Two AAA cells lie side by side in a toy's handset, and at one end of the bay this part joins the plus pole of one to the minus pole of the other. Datum: the top inner edge of the bay's end wall, midway between the cells. The wall is about 2.07 mm thick where the part sits, and free behind. Both its top edges are chamfered there by about 0.6 mm at 45 degrees; the datum is where the inner edge would be if it were left square. The cells' axes are 5.5 mm to each side and 6.7 mm below. A coil spring, 3.5 mm across, is soldered on at the minus pole and presses with up to 4.6 N. At the plus pole, plastic shoulders stand 0.7 mm proud of the wall; the metal must stay at least 0.4 mm behind them, so that a reversed cell can't touch it. Current is at most 0.2 A. Yearly need: 200,000.

Spring steel can hold itself on the wall, so there is no screw or rivet. The strip is 0.2 mm thick and bent over the wall's top with inside radii of 0.8 mm. The clip is 2.0 mm wide inside and the wall 2.07 mm thick, so it grips. A 3.5 mm tab holds it behind.

On the inner face hang two plates, each 5 mm wide and 9 mm long, centred on the cells. They reach from 0.8 to 9.8 mm below the edge, so the whole 3.5 mm spring lands on metal. Between them the strip is cut away to just below the bend, and the full 16 mm width above carries the current across.

At 0.2 mm thick, the plus plate stays 0.5 mm behind the shoulders. Nickel plating keeps the contact faces clean and takes solder. A stamping tool cuts and bends it from strip.

The model, in CadQuery:

```python
"""Bridge contact."""

import cadquery as cq

STRIP = 0.2
CONTACT_W = 5
CONTACT_R = 0.8
BAY_END = 2
CONTACT_TAB = 3.5
CONTACT_PLATE = 9
CONTACT_BAND = 0.6
AAA_Y = 5.5

wide = 2 * AAA_Y + CONTACT_W

part = (
    cq.Workplane("XZ")
    .moveTo(-BAY_END - STRIP, -CONTACT_R - CONTACT_TAB)
    .lineTo(-BAY_END - STRIP, -CONTACT_R)
    .tangentArcPoint((CONTACT_R - BAY_END, STRIP), relative=False)
    .lineTo(-CONTACT_R, STRIP)
    .tangentArcPoint((STRIP, -CONTACT_R), relative=False)
    .lineTo(STRIP, -CONTACT_R - CONTACT_PLATE)
    .lineTo(0, -CONTACT_R - CONTACT_PLATE)
    .lineTo(0, -CONTACT_R)
    .tangentArcPoint((-CONTACT_R, 0), relative=False)
    .lineTo(CONTACT_R - BAY_END, 0)
    .tangentArcPoint((-BAY_END, -CONTACT_R), relative=False)
    .lineTo(-BAY_END, -CONTACT_R - CONTACT_TAB)
    .close()
    .extrude(wide / 2, both=True)
)

slot = (
    cq.Workplane("XY", origin=(0, 0, -20))
    .box(5, 2 * AAA_Y - CONTACT_W, 20 - CONTACT_R - CONTACT_BAND, centered=(False, True, False))
)

result = part.cut(slot)
```
